A robotic mower keeps its electronics in a tub closed by a flat-flanged lid. This part seals the joint.

- The tub's outline, symmetric about y = 0, has corners at (x, ±y): (−128, 134) with radius 14, (46, 134) and (70, 109) with radius 12, and (318, 109) with radius 72, in mm.
- A groove in the tub's rim follows that outline, from 1 mm inside it to 2 mm outside, and is 2.4 mm deep.
- The lid's flange lands flat on the rim.
- Eighteen screws outside the groove close the joint; the longest stretch without one is 166 mm.
- It must keep out hose jets (IP56) and stay elastic for five seasons outdoors.
- The lid is opened for repairs and closed again on the same seal.
- 60,000 a year.

The seal has to press against the lid even where screws are 166 mm apart, without forcing the flange up. Silicone suits this: it is soft and recovers well after years under load. It is pressed in a mould as one closed loop, so there is no joint to leak.

The section is 1.8 mm wide and 3.2 mm high. It stands 0.8 mm above the rim, so the closed lid squeezes it by a quarter.

Rubber doesn't shrink under pressure; it needs somewhere to go. The 0.6 mm left on each side in the 3 mm groove provides that: the seal's 5.8 mm² fills 80 % of the groove's 7.2 mm². The lid can therefore seat on the rim, and the rim, not the rubber, sets the squeeze. The loop follows the tub's outline, inward corners included, so it drops in without being stretched.

The model, in build123d:

```python
"""Lid gasket. Lies in the tub's groove and stands 0.8 above it."""

import math
from build123d import *

DRAFT = 0.6
RIM = 150
TUB_FRONT = -128
TUB_SIDE = 134
TUB_WAIST = 109
TUB_TAIL = 318
BULGE_END = 40


def cut(*tools):
    add(list(tools), mode=Mode.SUBTRACT)


def whole(half):
    """The corners (x, y, radius) of a symmetric outline, from those with y > 0, listed from the front."""
    return [(x, -y, r) for x, y, r in half] + half[::-1]


def outline(points, grow=0.0):
    """A face on the XY plane from anticlockwise corners (x, y, radius), moved outward by grow."""
    spots, runs = [Vector(p[0], p[1]) for p in points], []
    for k, point in enumerate(points):
        come, go = (spots[k] - spots[k - 1]).normalized(), (spots[(k + 1) % len(spots)] - spots[k]).normalized()
        turn = math.atan2(come.cross(go).Z, come.dot(go))
        out = Vector(come.Y + go.Y, -come.X - go.X).normalized()
        tip, way = spots[k] + out * (grow / math.cos(turn / 2)), math.copysign(1, turn)
        r = max(point[2] + way * grow, 0.8) if point[2:] and point[2] and abs(turn) > 1e-6 else 0
        reach = r * math.tan(abs(turn) / 2)
        runs.append((tip - come * reach, tip - out * (way * r * (1 / math.cos(turn / 2) - 1)), tip + go * reach) if r else (tip,))
    edges = []
    for run, after in zip(runs, runs[1:] + runs[:1]):
        edges += [Edge.make_three_point_arc(*run)] if len(run) > 1 else []
        edges += [Edge.make_line(run[-1], after[0])] if (run[-1] - after[0]).length > 1e-6 else []
    return Face(Wire(edges))


def prism(points, z0, z1, draft=DRAFT, grow=0.0):
    """An outline extruded from z0, where it has its size, to z1; it narrows by draft on the way, or widens if that is negative."""
    foot = Pos(0, 0, z0) * outline(points, grow)
    if not draft:
        return Solid.extrude(foot, (0, 0, z1 - z0))
    top = Pos(0, 0, z1) * outline(points, grow - abs(z1 - z0) * math.tan(math.radians(draft)))
    return Solid.make_loft([foot.outer_wire(), top.outer_wire()], ruled=True)


TUB = whole([(TUB_FRONT, TUB_SIDE, 14), (BULGE_END + 6, TUB_SIDE, 12), (70, TUB_WAIST, 12), (TUB_TAIL, TUB_WAIST, 72)])
GROOVE = (-1, 2, 2.4)                        # the seal's groove: from and to outside the tub's wall, and its depth

with BuildPart() as gasket:
    add(prism(TUB, RIM - GROOVE[2], RIM + 0.8, 0, GROOVE[1] - 0.6))
    cut(prism(TUB, RIM - GROOVE[2], RIM + 0.8, 0, GROOVE[0] + 0.6))

result = gasket.part
```
